- Ties the top of an upright post to a sheet-metal housing, once the post has been set true.
- Datum: an M4 thread in the post's right face. x right, y back, z up.
- Post: its right face runs from y -20 to y 10 and ends at z 8.
- Housing: a lug with an M4 thread at x 20, z 32; its rear face is at y -16, and it spans x 8 to x 32.
- The housing is welded and may stand 2 mm off in any direction. The tie must not pull the post out of true.
- Both screws have captive washers, 14 mm across.
- The housing's top is at z 44, its rear panel at y 12.5.
- Load: up to 85 N, pulling the post forward.
- 600 a year.

The two faces stand at right angles, one on the post's side and one on the lug's back, so an angle with one bend fits both. It is 2 mm galvanised steel, laser-cut.

Both holes are 8 mm for M4 screws. That gives 2 mm each way, and the washers still cover them. The tie slides to wherever post and lug happen to be, and is tightened there without strain.

It lies behind the lug, so the forward pull presses it on and doesn't depend on friction at that end. At the post the clamped screw holds by friction.

The leg along the lug is 22 mm high. If the pull is taken at the lug's screw, 20 mm from the bend, the bending stress is 85 x 20 / (22 x 2² / 6) = 116 MPa. In truth the lug's near edge bears first, at 8 mm. The pull comes in at the post's screw, 29 mm below this leg's middle, so it also twists the leg. If the post's screw resists no turning, that adds 3 x 85 x 29 / (22 x 2²) = 84 MPa of shear, and the two make √(116² + 3 x 84²) = 186 MPa. The sheet must therefore be ordered as S250GD, which yields at 250 MPa; plain DX51D has no guaranteed yield point. The post's leg reaches down past the post's top to its thread.

CAD program (CadQuery, mm):

```python
"""Post tie. x counts from the post's right face, y from the housing's front, z from the bench: the brief's datum is at (0, 626, 487)."""

import cadquery as cq

height = 533
skin_t = 2
weld_gap = 2  # between the welded housing and what it meets, ISO 13920 class A
loose_hole = 4 + 2 * weld_gap
lug_hole = 12
post_y = (606, 636)
tie_y, tie_reach, tie_screw = 610, 20, (626, 487)  # an angle ties the top of each post to a lug under the hood
panel_t = 2
bend_r = 2 * panel_t  # outside; the inside radius is panel_t

z = height - skin_t - lug_hole

# the bent angle
angle = (
    cq.Workplane("XY", origin=(0, 0, z - 14))
    .moveTo(0, post_y[1])
    .lineTo(0, tie_y + bend_r)
    .tangentArcPoint((bend_r, tie_y), relative=False)
    .lineTo(tie_reach + 10, tie_y)
    .lineTo(tie_reach + 10, tie_y + panel_t)
    .lineTo(bend_r, tie_y + panel_t)
    .tangentArcPoint((panel_t, tie_y + bend_r), relative=False)
    .lineTo(panel_t, post_y[1])
    .close()
    .extrude(22)
)

# the tab that runs down the post to the screw
tab_bottom = tie_screw[1] - 14
tab = cq.Workplane("XY", origin=(0, tie_y + 6, tab_bottom)).box(
    panel_t, post_y[1] - tie_y - 6, z - tab_bottom, centered=False
)

lug_screw_hole = cq.Workplane("XZ", origin=(tie_reach, tie_y, z)).circle(loose_hole / 2).extrude(-panel_t)
post_screw_hole = cq.Workplane("YZ", origin=(0, *tie_screw)).circle(loose_hole / 2).extrude(panel_t)

result = angle.union(tab).cut(lug_screw_hole).cut(post_screw_hole)
```
